A stabilised camera of about 0.3 kg hangs under a drone from four rubber damping balls, and this part joins the two. About the camera's vertical axis, the balls stand on a 54 mm square; each has a 6 mm neck, 2 mm long, with a wider head that is pulled through. A round socket is held from above by three M2.5 screws on a 44 mm circle, one of them straight ahead. A contact block with a 4 × 10 mm body passes through 15 mm behind the axis, with M2 screws 8 mm to either side and no room for nuts. Should a ball tear, 9 mm safety washers under two of the balls must be caught. Jolts reach 3 g, in sea air; 40 a year.

All the neighbours meet this part on two parallel faces, so a flat plate does it: 68 mm square, 2 mm thick, cut by laser from 6061-T6 and anodised. At 3 g the camera pulls with only 9 N. The thickness comes from the length of the balls' necks. It also suits the M2 threads, which get five turns in 2 mm and so need no nuts.

The four damper holes are 6 mm, to fit the balls' necks. They leave 4 mm of metal to the edge, and a 9 mm safety washer can't pass them. The corners are rounded by 7 mm, concentric with the holes.

Three 2.7 mm holes take the socket's screws. The contact block's opening is 4.3 × 10.3 mm, close enough to place it while its two screws are driven. Their holes are tapped M2 in a jig.

CAD program (CadQuery, mm):

```python
"""Sprung plate."""

import math
import cadquery as cq

CLEAR = {2: 2.2, 2.5: 2.7, 3: 3.4}  # clearance holes by thread
PLATE_T = 2
DAMPER_PITCH = 54
DAMPER_NECK = 6
SOCKET_PCD = 44
CONTACT = (4, 10)
CONTACT_X = -15
CONTACT_EAR_Y = 8


def polar(r, angle):
    return r * math.cos(math.radians(angle)), r * math.sin(math.radians(angle))


def both_sides(x, y):
    return [(x, y), (x, -y)]


CONTACT_HOLES = both_sides(CONTACT_X, CONTACT_EAR_Y)
DAMPERS = [at for x in (DAMPER_PITCH / 2, -DAMPER_PITCH / 2) for at in both_sides(x, DAMPER_PITCH / 2)]
SOCKET_HOLES = [polar(SOCKET_PCD / 2, a) for a in (0, 120, 240)]


def slab(length, width, height, corner):
    return (
        cq.Workplane("XY")
        .rect(length, width)
        .extrude(height)
        .edges("|Z")
        .fillet(corner)
    )


def drill(places, d):
    return cq.Workplane("XY").pushPoints(places).circle(d / 2).extrude(PLATE_T)


plate = (
    slab(DAMPER_PITCH + 14, DAMPER_PITCH + 14, PLATE_T, 7)
    .cut(drill(DAMPERS, DAMPER_NECK))
    .cut(drill(SOCKET_HOLES, CLEAR[2.5]))
    .cut(drill(CONTACT_HOLES, 2))
    .cut(
        cq.Workplane("XY")
        .center(CONTACT_X, 0)
        .rect(CONTACT[0] + 0.3, CONTACT[1] + 0.3)
        .extrude(PLATE_T)
    )
)

result = plate
```
